A compound gear for the fast end of a small servo: it takes the motor pinion's drive and passes it on, slower. 200,000 a year, with no reaming after forming.

Heights are from the 2.4 mm thrust pad that it stands on.
- Turns freely on a fixed 1 mm steel pin, and is dropped over it from above.
- Driven by a steel pinion: 9 teeth, module 0.2, 20°, shift +0.5, at 5.7 mm centres, height -0.1 to 1.4. Ratio 5.33:1.
- Drives a nylon wheel: 39 teeth, module 0.25, 25°, shift -0.68, at 5.9 mm centres, height 1.0 to 1.9. Ratio 4.33:1. That wheel overhangs this gear.
- The next gear on the pin stands on this one at height 1.9, on a 1.8 mm hub.
- The well round it is 10.0 mm across.
- 6.5 mN m at stall, 3,190 rpm, greased.

The ratios give 48 teeth for the wheel and 9 for the pinion. The gear turns fast under light load, so it is acetal, which slides well on steel and differs from the nylon it drives. Wheel, pinion and bore are injection moulded in one shot.

The wheel is 0.8 mm thick, which leaves 0.2 mm under the overhanging wheel. Its profile shift of -0.5 brings it to 9.78 mm across, 0.12 mm clear of the well all round. The pinion ends at 1.9 mm, where the next gear stands. It has 25° teeth, shifted by +0.3.

The bore is 1.03 mm, for 0.03 mm of play, with a lead-in underneath to find the pin. Three gates spread the flow evenly into the thin rim. Their scars lie in dimples 0.4 mm deep in the underside, outside the thrust pad, so they can't rub on the well's floor.

The part in CadQuery (millimetres):

```python
"""First gear. Its pinion ends level with the second wheel, so that the thin rim is short enough to fill."""

from math import acos, atan, cos, hypot, pi, radians, sin, tan
import cadquery as cq


class Gear:
    def __init__(self, teeth, module, pressure_angle, shift, addendum):
        self.teeth = teeth
        self.module = module
        self.pressure_angle = pressure_angle
        self.shift = shift
        self.addendum = addendum


LEAD_IN = 0.15
WELL_DEPTH = 0.7
FIRST_WHEEL = Gear(48, 0.2, 20, -0.5, 0.95)
FIRST_PINION = Gear(9, 0.25, 25, 0.3, 0.9)
BACKLASH, FLANK_DEPTH = 0.04, 0.75  # of each mesh; and how many modules a wheel's flank runs on under its shifted pitch circle
FIRST_FACE = 0.8
SECOND_FACE = 0.9
FACE_GAP = 0.2
RUNNING_PLAY = 0.03
THRUST_H = 0.1
GATES, GATE_CIRCLE_D, DIMPLE_D, DIMPLE_DEPTH = 3, 5.4, 1.2, 0.4
PIN_D = 1
FIRST_Z = THRUST_H - WELL_DEPTH  # these heights count from the face that the well is sunk into, 0.6 above the thrust pad
SECOND_Z = FIRST_Z + FIRST_FACE + FACE_GAP
PIN_BORE = PIN_D + RUNNING_PLAY


def polar(radius, angle):
    return radius * cos(angle), radius * sin(angle)


def tip_radius(gear):
    return gear.module * (gear.teeth / 2 + gear.shift + gear.addendum)


def gear_outline(gear):
    """Involute teeth, one on +x, with a full radius in each root. A pinion's flanks run down to its base circle."""
    teeth, module, alpha = gear.teeth, gear.module, radians(gear.pressure_angle)
    base, tip, pitch = module * teeth / 2 * cos(alpha), tip_radius(gear), 2 * pi / teeth
    foot = base if teeth < 17 else module * (teeth / 2 + gear.shift - FLANK_DEPTH)
    half_at_base = (pi / 2 + 2 * gear.shift * tan(alpha) - BACKLASH / 2 / module) / teeth + tan(alpha) - alpha
    low, high = tan(acos(base / foot)), tan(acos(base / tip))
    rolls = [low + (high - low) * k / 5 for k in range(6)]
    flank = [(base * hypot(1, roll), half_at_base - roll + atan(roll)) for roll in rolls]
    normal = pitch / 2 - half_at_base + low  # from the middle of the gap to where the foot's normal meets the base circle
    root = base * (1 / cos(normal) - tan(normal) + low)
    outline = cq.Workplane("XY").moveTo(*polar(foot, -flank[0][1]))
    for k in range(teeth):
        rising = [polar(radius, k * pitch - half) for radius, half in flank]
        falling = [polar(radius, k * pitch + half) for radius, half in reversed(flank)]
        outline = (
            outline.spline(rising[1:], includeCurrent=True)
            .threePointArc(polar(tip, k * pitch), falling[0])
            .spline(falling[1:], includeCurrent=True)
            .threePointArc(polar(root, (k + 0.5) * pitch), polar(foot, (k + 1) * pitch - flank[0][1]))
        )
    return outline.close()


wheel = FIRST_WHEEL
face = FIRST_FACE
pinion = FIRST_PINION
height = SECOND_Z + SECOND_FACE - FIRST_Z
bore = PIN_BORE

gear = (
    gear_outline(wheel)
    .extrude(face)
    .rotate((0, 0, 0), (0, 0, 1), 180 / wheel.teeth)
    .union(gear_outline(pinion).extrude(height - face).translate((0, 0, face)))
    .faces("<Z")
    .workplane(origin=(0, 0, 0))
    .cskHole(bore, bore - RUNNING_PLAY + 2 * LEAD_IN, 90)
)

# The gate scars lie in dimples, where they can't rub
dimples = (
    cq.Workplane("XY")
    .polarArray(GATE_CIRCLE_D / 2, 0, 360, GATES)
    .circle(DIMPLE_D / 2)
    .extrude(DIMPLE_DEPTH)
)

result = gear.cut(dimples)
```
